Design the pin for the single hinge of a jewelry chest's lid.

- Four curled brass knuckles in line, 30 mm over all, with 2.6 mm bores. The two outer ones, 6 mm long, belong to the lid; the two inner ones, 4 mm long, belong to the body. Their middles are 12 and 6.75 mm from the hinge's middle.
- The pin must not come out at either end, and the lid must still turn freely.
- Worst load: about 110 N across the pin, when the open lid is pushed against its stop with 5 N at its free edge.
- Beyond the knuckles' ends, the body's back wall is 2.5 mm from the pin's axis. The lid's lining is 2.7 mm from it and, from 1.5 mm further out, the lid's metal edge 2.2 mm.
- The hinge is put together on the bench before it goes on the chest.
- Life: 20,000 openings, indoors, at 3,000 hinges a year.

The pin works as a long rivet. Brass wire of 2.5 mm turns in the 2.6 mm bores. With 55 N passing from each outer knuckle to its inner neighbour, 5.25 mm away, bending reaches about 190 MPa (55 x 5.25 / 1.53), which half-hard brass carries.

One end has a head 4 mm across and 1 mm high, small enough to pass the lid's edge and the wall. The other end is drilled to 1.7 mm, so that only a thin tube has to be rolled outward, to 3.75 mm wide and 0.5 mm high. Upsetting a solid end could swell the shank and bind the knuckles. This is done on the bench, where both ends can be reached.

The 30 mm grip matches the knuckles. Both ends are chamfered 0.2 mm; on the tail the chamfer leads the pin through the four bores.

The model, in CadQuery:

```python
"""Hinge pin. A long rivet, which is closed on the bench before the hinge is fitted."""

import cadquery as cq

RELIEF_L = 30
RIVET_D = 2.5
TAIL_D, TAIL_BORE, TAIL_H = 1.5 * RIVET_D, 1.7, 0.5  # the hollow tail, rolled over
HINGE_L = RELIEF_L
PIN_HEAD_D = 4
PIN_HEAD_H = 1
PIN_LEAD = 0.2


def shank(grip, closed):
    """A rivet's shank down from z = 0, with its hollow tail rolled over, or still straight."""
    straight_l = TAIL_H * (TAIL_D**2 - TAIL_BORE**2) / (RIVET_D**2 - TAIL_BORE**2)
    return (
        cq.Workplane("XY")
        .circle(RIVET_D / 2)
        .extrude(-grip)
        .faces("<Z")
        .workplane()
        .circle((TAIL_D if closed else RIVET_D) / 2)
        .circle(TAIL_BORE / 2)
        .extrude(TAIL_H if closed else round(straight_l, 1))
    )


closed = True

result = (
    cq.Workplane("XY")
    .circle(PIN_HEAD_D / 2)
    .extrude(PIN_HEAD_H)
    .union(shank(HINGE_L, closed))
    .faces(">Z")
    .edges()
    .chamfer(PIN_LEAD)
    .faces("<Z")
    .edges(cq.selectors.RadiusNthSelector(-1))
    .chamfer(PIN_LEAD)
)
```
